- The robot's two lower legs, with knees, feet and what shows between them, on the front of a driving base. They don't move.
- Datum: floor under the rear axle; x rearward, z up, y from the centre plane, in mm.
- Chassis: flat front wall at x -110. Behind it, two posts at (-104.4, ±34.7) end at z 33.8, reached through notches in the wall from y 31.3 to 38.1. The base's cover starts at z 37, and its cheeks at y ±38.5.
- Caster arm: comes forward between the legs, 34 wide, z 20 to 30.
- Caster: sweeps a 21 radius round (-158, 0), below z 20.
- Thighs: sweep down to z 60 as they fold.
- The feet may hit furniture at 0.8 m/s with about 1 kg behind them.
- 100,000 a year, indoors.

One ABS shell makes both legs, the feet and the grille between them, so the legs can't stand unevenly. It is open at the back and drawn forward, with 1.5 mm walls. The chassis wall closes it up to z 37, and the front of the base's cover from there to about z 51.

The top stays at 59.5 mm, just under the folding thighs. The toes start 21 mm from the centre plane and spread to 26 mm at their tips, which leaves the caster about 5 mm to swing past. A 35 mm wide opening clears the caster arm.

Screws through the front would show, so two tabs reach back through the chassis notches onto its posts. Each is 3 mm thick and grows from a shelf that runs across the leg, so a knock on the foot is spread into the leg's walls. A 2.6 mm screw goes down through each tab before the cover hides it. Two side cores form these holes, the only features across the draw.

The floor of the sunk panel on each knee follows the slope of the knee's front, 0.4 mm deep, which leaves 1.1 mm of wall. An upright floor would leave only 0.3 mm at the panel's lower edge.

CAD program (CadQuery, mm):

```python
"""Shins. Both lower legs with knees and feet, and the grille between them."""

import math
from itertools import combinations
import cadquery as cq


def both(points):
    """Points (x, y, ...) and their images across the centre plane, in order round an outline."""
    return [*points, *((p[0], -p[1], *p[2:]) for p in reversed(points) if p[1])]


BEHIND = cq.Vector(1, 0, 0)
THIN = 1.5
SEAM_W, SEAM_DEPTH = 0.8, 0.4  # the panel lines that are moulded into the skins
DRAFT, RIB_DRAFT = 1, 0.6  # upright walls lean by this
CLEAR = 2.9
FLOOR = 7
SEAM = 37
BASE_FRONT = -110
SHIN_TOP = 59.5
SHIN_SCREWS, SHIN_TAB, SHIN_TAB_LOW, SHIN_TAB_TOP = both([(-104.4, 34.7)]), (31.5, 37.9), SEAM - 3.2, SEAM - 0.2  # two tabs reach over the chassis' wall
CASTER_HIGH = 30


def taper(length, draft=DRAFT):
    return abs(length) * math.tan(math.radians(draft))


def prism(sides, start, end, draft=DRAFT, inset=0.0):
    """A block with the sides (y0, y1, z0, z1) from x = start to end, narrowing by its draft."""
    y0, y1, z0, z1 = sides
    narrow = inset + taper(end - start, draft)
    return (
        cq.Workplane("YZ", origin=(start, (y0 + y1) / 2, (z0 + z1) / 2))
        .rect(y1 - y0 - 2 * inset, z1 - z0 - 2 * inset)
        .workplane(offset=end - start)
        .rect(y1 - y0 - 2 * narrow, z1 - z0 - 2 * narrow)
        .loft(ruled=True)
    )


def bar(y, z0, z1, width, start, end, draft=DRAFT):
    """An upright round-ended bar between the centres (y, z0) and (y, z1), from x = start to end."""
    flat = 0.05
    low, high = z0 - flat, z1 + flat
    solid = cq.Workplane("YZ", origin=(start, y, 0))
    for offset, inset in ((0, 0), (end - start, taper(end - start, draft))):
        r = width / 2 - flat - inset
        solid = (
            solid.workplane(offset=offset)
            .moveTo(-flat, low - r)
            .lineTo(flat, low - r)
            .tangentArcPoint((flat + r, low), relative=False)
            .lineTo(flat + r, high)
            .tangentArcPoint((flat, high + r), relative=False)
            .lineTo(-flat, high + r)
            .tangentArcPoint((-flat - r, high), relative=False)
            .lineTo(-flat - r, low)
            .tangentArcPoint((-flat, low - r), relative=False)
            .close()
        )
    return solid.loft(ruled=True)


def faceted(corners, wall=0.0, open_to=(), reach=1.0):
    """The convex body with flat facets between corners (x, y, z). With wall: the room inside it, which runs out by reach through the facets that look along open_to."""
    corners = [cq.Vector(*c) for c in corners]
    facets, points, faces = [], [], []
    for a, b, c in combinations(corners, 3):
        normal = (b - a).cross(c - a)
        if normal.Length > 1e-6:
            unit = normal * (1 / normal.Length)
            for n in (unit, unit * -1):
                if all(n.dot(p - a) < 1e-7 for p in corners) and all(n.dot(m) < 1 - 1e-12 for m, _ in facets):
                    is_open = any(n.dot(way) > 0.99 * way.Length for way in open_to)
                    facets.append((n, n.dot(a) + (reach if is_open else -wall)))
    for (n, d), (m, e), (k, f) in combinations(facets, 3):
        volume = n.dot(m.cross(k))
        if abs(volume) > 1e-9:
            p = (m.cross(k) * d + k.cross(n) * e + n.cross(m) * f) * (1 / volume)
            if all(q.dot(p) < g + 1e-8 for q, g in facets) and all((p - q).Length > 1e-6 for q in points):
                points.append(p)
    for n, d in facets:
        rim = [p for p in points if abs(n.dot(p) - d) < 1e-7]
        if len(rim) > 2:
            mid = sum(rim, cq.Vector(0, 0, 0)) * (1 / len(rim))
            first = rim[0] - mid
            rim = sorted(rim, key=lambda p: math.atan2(n.dot(first.cross(p - mid)), first.dot(p - mid)))
            faces.append(cq.Face.makeFromWires(cq.Wire.makePolygon(rim, close=True)))
    return cq.Workplane(obj=cq.Solid.makeSolid(cq.Shell.makeShell(faces)))


def pair(solid):
    return solid.mirror("XZ", union=True)


back = BASE_FRONT
plate = both([(back, 38, FLOOR + 1), (back, 38, SHIN_TOP), (-115, 37.5, FLOOR + 1.5), (-115, 37.5, SHIN_TOP - 0.5)])


def limb(x, low, high, spread):
    waist = x + 5
    return [(back, 19.5 - spread / 2, low), (back, 37.8, low), (back, 19.5 - spread / 2, high), (back, 37.8, high),
            (waist, 20 - spread / 2, low + 0.3), (waist, 37.4, low + 0.3), (waist, 20 - spread / 2, high - 0.3), (waist, 37.4, high - 0.3),
            (x, 24 - spread, low + 1), (x, 33 + spread, low + 1), (x + spread, 24 - spread, high - 1.5), (x + spread, 33 + spread, high - 1.5)]


toe = [(back, 21, FLOOR), (back, 37, FLOOR), (back, 22, 23), (back, 36, 23), (-134, 22, FLOOR + 0.4), (-134, 36.5, FLOOR + 0.4),
       (-135, 25, 21), (-135, 34, 21), (-155, 26, FLOOR + 0.8), (-155, 34, FLOOR + 0.8), (-154, 27.5, 12), (-154, 32.5, 12)]
bodies = [limb(-127, FLOOR + 1.4, 44, 0), limb(-131.5, 37.5, 50, 2), limb(-127.5, 46, SHIN_TOP - 0.2, 1), toe]

shins = faceted(plate)
for b in bodies:
    shins = shins.union(pair(faceted(b)))

# The grille, three ribs under it, and a ridge along each toe
shins = shins.union(prism((-13, 13, 40, 52), -114, -116.5, 10))
for y in (-5, 0, 5):
    shins = shins.union(bar(y, 33, 37, 3.4, -114, -119, 5))
ridge = prism((28.4, 31.6, 9, 20.5), -130, -160, RIB_DRAFT).intersect(faceted(toe).translate((-1.5, 0, 0)))
shins = shins.union(pair(ridge))

shins = shins.cut(faceted(plate, THIN, [BEHIND]))
for b in bodies:
    shins = shins.cut(pair(faceted(b, THIN, [BEHIND])))

# Each tab grows from a shelf across the leg
root, screw = -127, SHIN_SCREWS[0][0]
shelf = prism((15, 40, SHIN_TAB_LOW, SHIN_TAB_TOP), root, screw + 3.2, RIB_DRAFT, -taper(screw - root, RIB_DRAFT))
tab = shelf.intersect(prism((*SHIN_TAB, 0, SHIN_TOP), back - 0.5, screw + 4, RIB_DRAFT))
shins = shins.union(pair(shelf.intersect(faceted(bodies[0], 0.7, [BEHIND], 0)))).union(pair(tab))

screw_holes = (
    cq.Workplane("XY", origin=(0, 0, SHIN_TAB_LOW - 0.05))
    .pushPoints(SHIN_SCREWS)
    .circle(CLEAR / 2)
    .extrude(SEAM + 1 - (SHIN_TAB_LOW - 0.05))
)
grille_holes = cq.Workplane("YZ", origin=(-117, 0, 46)).rarray(4, 5, 6, 2).circle(1).extrude(1.4)
shins = (
    shins.cut(screw_holes)
    .cut(prism((-17.6, 17.6, 0, CASTER_HIGH + 0.5), -117, back + 1))
    .cut(grille_holes)
)

# The floor of each knee's sunk panel follows the slope of its front
panel = prism((26, 31, 40.5, 46), -132, -129).cut(faceted(bodies[1]).translate((SEAM_DEPTH, 0, 0)))
shins = shins.cut(pair(panel))
for y in (26.3, 30.7):
    shins = shins.cut(pair(bar(y, 24, 33, SEAM_W, -128, -127 + SEAM_DEPTH, 0)))

result = shins
```
